The rod of a 40 mm air cylinder carries the piston's force out to the customer's machine. Lengths here start at its front shoulder and run toward the piston.

- Ahead of the shoulder: male thread M12 x 1.25, 24 mm long. A 13 mm spanner must hold the rod just behind the shoulder.
- The rod slides as 16 f8 in a plastic bush and a polyurethane seal with lips 15.1 mm across when free. Retracted, the wiper touches at 10 mm.
- The piston has a 16 H8 bore. The rod's flat end bears on its floor at 124.3 mm, and an O-ring in the bore seals at 121.3 mm.
- An M8 screw enters that end by 12.4 mm and clamps with 8.7 kN.

Loads: 1,257 N push from air, up to 2.2 kN push or pull in end knocks, up to 1 m/s, from -20 to +80 °C. Make 10,000 a year to a tight price.

A sliding seal wants a hard, smooth surface, and the price rules out stainless. So the rod is C45, turned, ground to 15.94 mm and given 0.015 mm of hard chrome. That makes 15.97 mm, inside 16 f8.

The flats are 12.9 mm across and stay level for 5.6 mm. They run out on 30° ramps that end at 9.1 mm, just outside the wiper at rest. During assembly the ramps lift the seal's lips on to the shank instead of cutting them.

Both ends of the shank have a 20° lead-in down to 14.9 mm. That is smaller than the free lips in front, and it eases the O-ring on behind.

A relief 2 mm wide lets a rod end screw up to the shoulder. It is 10.2 mm across, the weakest outside section: 2,200 / 82 = 27 MPa.

The rear end is tapped M8, 15 mm deep, so the screw clamps before it runs out of thread.

The part in build123d (millimetres):

```python
"""Piston rod."""

from math import radians, tan
from build123d import *

STROKE = 50
BODY_L = 105 + STROKE  # between the mounting faces
CAP_L = 32
BARREL_L = BODY_L - 2 * CAP_L
FINE_EDGE = 0.2
SPIGOT_L = 5
SPIGOT_END = CAP_L + SPIGOT_L
BUFFER_H = 2  # proud of the cap
PISTON_L = BARREL_L - STROKE - 2 * (SPIGOT_L + BUFFER_H)
ROD_SEAT_Z = 6
PISTON_SCREW_D = 8
ROD_D = 15.94
ROD_OUT = 29.3  # shoulder ahead of the front face, retracted; 10 bar squeeze the buffer by 0.5 more
ROD_THREAD_D = 12
ROD_THREAD_L = 24
ROD_RELIEF_D, ROD_RELIEF_W = 10.2, 2
ROD_TIP_CHAMFER = 0.9
ROD_LEAD_L, ROD_LEAD_ANGLE = 1.5, 20  # eases the rod seal on, and the piston's O-ring at the other end
FLATS, FLATS_L = 12.9, 6.5  # for a 13 mm spanner
FLATS_RAMP, FLATS_BLEND_R = 30, 3.2  # their run-out lifts the seal's lips on to the shank, and ends outside the wiper
PISTON_X = BODY_L - SPIGOT_END - BUFFER_H - PISTON_L  # its front face, retracted
ROD_END = ROD_OUT + PISTON_X + ROD_SEAT_Z
ROD_TAP_L, ROD_CORE_D, ROD_CORE_L = 15, 6.8, 19
DRILL_POINT = 140


def half_section(*corners):
    """The face (radius, z) that a turned shape is revolved from."""
    with BuildSketch(Plane.XZ) as section:
        with BuildLine():
            Polyline(*corners, close=True)
        make_face()
    return section.sketch


def band(inner_d, outer_d, z, width):
    """The half section of a plain ring or groove that starts at z."""
    return half_section((inner_d / 2, z), (outer_d / 2, z), (outer_d / 2, z + width), (inner_d / 2, z + width))


def point_l(d, point=DRILL_POINT):
    """Length of a drill's point."""
    return d / 2 / tan(radians(point / 2))


def drilled(d, depth, point=DRILL_POINT):
    """The half section of a drilled hole from z = 0 downward."""
    return half_section((0, 0), (d / 2, 0), (d / 2, -depth), (0, -depth - point_l(d, point)))


def rod_lead_r():
    return ROD_D / 2 - ROD_LEAD_L * tan(radians(ROD_LEAD_ANGLE))


def rod_nose_profile():
    """(radius, z) of the threaded end, from the tip to the start of the shank."""
    thread_r = ROD_THREAD_D / 2
    return [(thread_r - ROD_TIP_CHAMFER, -ROD_THREAD_L), (thread_r, ROD_TIP_CHAMFER - ROD_THREAD_L), (thread_r, 0),
            (rod_lead_r(), 0), (ROD_D / 2, ROD_LEAD_L)]


def flat_section():
    """What one spanner flat takes away, with its ramped run-out."""
    ramp_end = FLATS_L + (ROD_D - FLATS / 2) / tan(radians(FLATS_RAMP))
    with BuildSketch(Plane.XZ) as section:
        Polygon((FLATS / 2, 0), (ROD_D, 0), (ROD_D, ramp_end), (FLATS / 2, FLATS_L), align=None)
        fillet(section.vertices().group_by(Axis.X)[0].sort_by(Axis.Y)[-1], FLATS_BLEND_R)
    return section.sketch


end = Plane.XY.offset(ROD_END)
with BuildPart() as rod:
    revolve(half_section((0, -ROD_THREAD_L), *rod_nose_profile(), (ROD_D / 2, ROD_END - ROD_LEAD_L),
                         (rod_lead_r(), ROD_END), (0, ROD_END)), Axis.Z)
    revolve(band(ROD_RELIEF_D, ROD_D, -ROD_RELIEF_W, ROD_RELIEF_W), Axis.Z, mode=Mode.SUBTRACT)
    for turn in (0, 180):
        extrude(Rot(0, 0, turn) * flat_section(), ROD_D / 2, both=True, mode=Mode.SUBTRACT)
    # Thread for the piston screw
    revolve(end * drilled(ROD_CORE_D, ROD_CORE_L), Axis.Z, mode=Mode.SUBTRACT)
    with Locations(end):
        CounterSinkHole(PISTON_SCREW_D / 2, PISTON_SCREW_D / 2 + FINE_EDGE, ROD_TAP_L, 90)

result = rod.part
```
